- In a robot arm joint, clamps the output bearing's inner ring to the output flange and passes the gear's torque to that flange: 56 N m at the drive's peak, and 70 N m when the joint's brake slips.
- Datum: the inner ring's upper face, z up. The ring's bore is 50 mm.
- Below: the flange's flat seat, at z −2.05 inside the ring.
- On the ring lies a shim, 50.1 × 58 × 0.2 mm, picked to suit the ring as measured. The ring must be gripped with 0.05 mm of pinch.
- Above: the gear cup's boss, 32 mm across, bears at z 2. Outside the boss the cup's thin floor begins at z 2.4 and needs room to flex.
- Eight M5 screws on a 24 mm circle pass from flange to cup. A 16 mm hub goes through the centre.
- 40 a year.

The pinch comes from one length. From the disc's lower face to the underside of its rim is 2.2 mm, while ring and shim stand 2.25 mm above the flange's seat. The M5 screws close the remaining 0.05 mm and so press the rim onto the ring.

The disc is turned, 4 mm thick overall, with a 49.96 mm pilot in the ring's bore and a 58 mm rim. The rim is only 1.3 mm thick, because its top stays 0.9 mm below the cup's flexing floor. It is strained for good, so I use 42CrMo4 rather than mild steel.

Turning leaves a radius in the corner between pilot and rim, and the shim clears the pilot by only 0.07 mm. A radius of 0.2 mm would meet the shim's edge about 0.05 mm too soon, as much as the whole pinch. So the pilot has an undercut right under the rim, 0.5 mm wide and 0.3 mm deep, and there the shim has 0.37 mm of room. The pilot then no longer centres the shim, which is thinner than the undercut is wide. The fitter sets it flush with the rim, also 58 mm across; with a radius of 0.2 mm in the undercut it may lie 0.17 mm off centre.

A raised face, 32 mm across and 0.5 mm high, meets the cup's boss and nothing else. Torque crosses by friction: 70 N m at 12 mm radius is 5.8 kN, or about 4.9 kN of preload per screw at a friction of 0.15. An M5 screw of class 8.8 gives about 7 kN. The eight 5.5 mm holes are plain.

CAD program (CadQuery, mm):

```python
"""Shoulder clamp disc, drawn in its joint's frame: the inner ring's upper face, the brief's datum, is at z = 21."""

import cadquery as cq

BEARING_Z = 8
SHIM_T = 0.2  # on the output bearing's inner ring; picked in steps of 0.01 to give the joint's pinch with the ring as measured
UNDERCUT_W, UNDERCUT_DEPTH = 0.5, 0.3  # in the pilot under the rim, so that the corner's radius stays clear of the shim

rollers_bore, rollers_width = 50, 13
gear_bore, boss = 16, 32
boss_pcd, boss_screws, boss_thread = 24, 8, 5
neck_r = rollers_bore / 2 + 4
bearing_top = BEARING_Z + rollers_width
cup_z = bearing_top + 2

FREE = {3: 3.4, 4: 4.5, 5: 5.5, 6: 6.6, 8: 9}
CHAMFER = 0.3

pilot, z, lip = rollers_bore / 2 - 0.02, bearing_top, cup_z - 0.5
root, groove = pilot - UNDERCUT_DEPTH, z + SHIM_T - UNDERCUT_W

disc_profile = [
    (gear_bore / 2, z - 2),
    (pilot - CHAMFER, z - 2),
    (pilot, z - 2 + CHAMFER),
    (pilot, groove),
    (root, groove),
    (root, z + SHIM_T),
    (neck_r, z + SHIM_T),
    (neck_r, lip),
    (boss / 2, lip),
    (boss / 2, cup_z),
    (gear_bore / 2 + CHAMFER, cup_z),
    (gear_bore / 2, cup_z - CHAMFER),
]

result = (
    cq.Workplane("XZ")
    .polyline(disc_profile)
    .close()
    .revolve(360, (0, 0), (0, 1))
    .faces(">Z")
    .workplane(origin=(0, 0, 0))
    .polarArray(boss_pcd / 2, 0, 360, boss_screws)
    .hole(FREE[boss_thread])
)
```
